- Holds the moving end of a cable chain beside the lifting ram of a gantry.
- Ram: upright 220 mm square tube, 8 mm wall, corner radius 16 mm. Its side face is 290 mm from the chain's centre line.
- Chain bracket: lies against the part's upright rear face, 84 mm in front of the ram's axis. It has two M6 threads 64 mm either side of the chain's centre line, and its ears reach out to 75 mm. The screws come from the front.
- Load: chain, leads and jerks, taken as 100 N in any direction.
- Moves with the ram at up to 0.3 m/s.
- One per machine, 40 a year.

This is a light bracket with a long reach, so one flat plate will do: S235, laser cut, 370 x 150 x 8 mm, welded by its end to the ram's side.

The length is the 290 mm to the chain plus 80 mm beyond it, which just covers the bracket's outer ear. The plate stands upright, so the chain's weight bends it the stiff way. The weak direction is fore and aft: 100 N x 290 mm / 1600 mm³ = 18 MPa, with about 0.6 mm of movement at the chain. That settles 8 mm.

The 150 mm height gives the weld its length. With its rear face at 84 mm, the plate ends 92 mm from the ram's axis and still meets the flat of the tube, which ends at 94 mm.

Two 6.6 mm holes take the bracket's screws. They are cut with the outline, so the plate needs no drilling.

The model, in CadQuery:

```python
"""Carrier arm, drawn lying flat. x runs outward from the ram, with 0 on the chain's centre line; y is up, from the plate's middle; z is to the front, from the rear face."""

import cadquery as cq

CLEAR = {4: 4.5, 5: 5.5, 6: 6.6, 8: 9, 10: 11, 12: 13.5, 16: 17.5, 20: 24}  # ISO 273


def pair(half, middle=0):
    return [middle - half, middle + half]


BOX = 280
BEAM_Z = 2250
BEAM_UNDER, BEAM_TOP = pair(BOX / 2, BEAM_Z)
SHEET_T = 2
LONG_CARRIER_RADIUS = 150
SHELF_TOP = BEAM_TOP + SHEET_T + 2 * LONG_CARRIER_RADIUS
SHORT_CARRIER_W = 104
SHORT_CARRIER_X = 400
SHORT_CARRIER_ENDS, CARRIER_EAR = (SHELF_TOP + 1, 2790), 12
RAM_W = 220
CARRIER_ARM = (370, 150, 8)  # x, y, t; lies on z = 0
CARRIER_ARM_Z = 2825

arm_x, arm_y, arm_t = CARRIER_ARM
hole_y = SHORT_CARRIER_ENDS[1] + 20 - CARRIER_ARM_Z

result = (
    cq.Workplane("XY")
    .center(RAM_W / 2 + arm_x / 2 - SHORT_CARRIER_X, 0)
    .box(arm_x, arm_y, arm_t, centered=(True, True, False))
    .faces(">Z")
    .workplane(origin=(0, 0, 0))
    .pushPoints([(x, hole_y) for x in pair(SHORT_CARRIER_W / 2 + CARRIER_EAR)])
    .hole(CLEAR[6])
)
```
